A floor-standing machine of 300 kg has a welded base, and this member ties the two side members together at the front and again at the rear. The side members are 50 mm high and 897 mm apart, face to face; a floor sheet lies on top, flush with them. While the machine is rolled about, two wheels under the member, 308 mm either side of its middle, can each push up with 1,000 N. At the rear only, a 1.5 mm panel is held to the outer face by four M5 screws at mid-height, 130 and 400 mm either side of the middle, and it comes off for service. We need 240 a year.

The member is a beam between two welds, loaded 140 mm from each end. I use 50 x 50 x 3 mm square tube in S235, sawn to 897 mm: it matches the side members' height and welds to them without preparation.

The bending moment is 1,000 N × 140 mm = 140 N m. With a section modulus of 7,790 mm³ that is 18 MPa, which leaves plenty for bumps over door sills.

A 3 mm wall holds fewer than four turns of M5, too little for a panel that is removed often. So the rear face has four 7 mm holes for blind rivet nuts, each with a 0.5 mm lead-in that seats the nut's small countersunk head. The front member gets the same holes and simply has no nuts set. Both members are then the same piece.

The part in CadQuery (millimetres):

```python
"""Bottom cross rail."""

import cadquery as cq

RIVET_NUT = {4: (6, 9, 5), 5: (7, 10, 6), 6: (9, 12, 7.5)}  # blind rivet nuts: hole, length as set and length of thread
LEAD_IN = 0.5
WIDTH = 1000
SKIN = 1.5
SIDE = WIDTH / 2
INSIDE_X = SIDE - SKIN
TUBE, TUBE_WALL = 50, 3
CROSS_L = 2 * (INSIDE_X - TUBE)
PANEL_SCREW_X = (-400, -130, 130, 400)


def tube(length, size=TUBE, wall=TUBE_WALL):
    outside = cq.Workplane("XY").box(length, size, size).edges("|X").fillet(2 * wall)
    inside = cq.Workplane("XY").box(length, size - 2 * wall, size - 2 * wall).edges("|X").fillet(wall)
    return outside.cut(inside)


hole = RIVET_NUT[5][0]

rail = (
    tube(CROSS_L)
    .faces(">Y")
    .workplane(origin=(0, TUBE / 2, 0))
    .pushPoints([(x, 0) for x in PANEL_SCREW_X])
    .cskHole(hole, hole + 2 * LEAD_IN, 90, depth=TUBE / 2)
)

result = rail
```
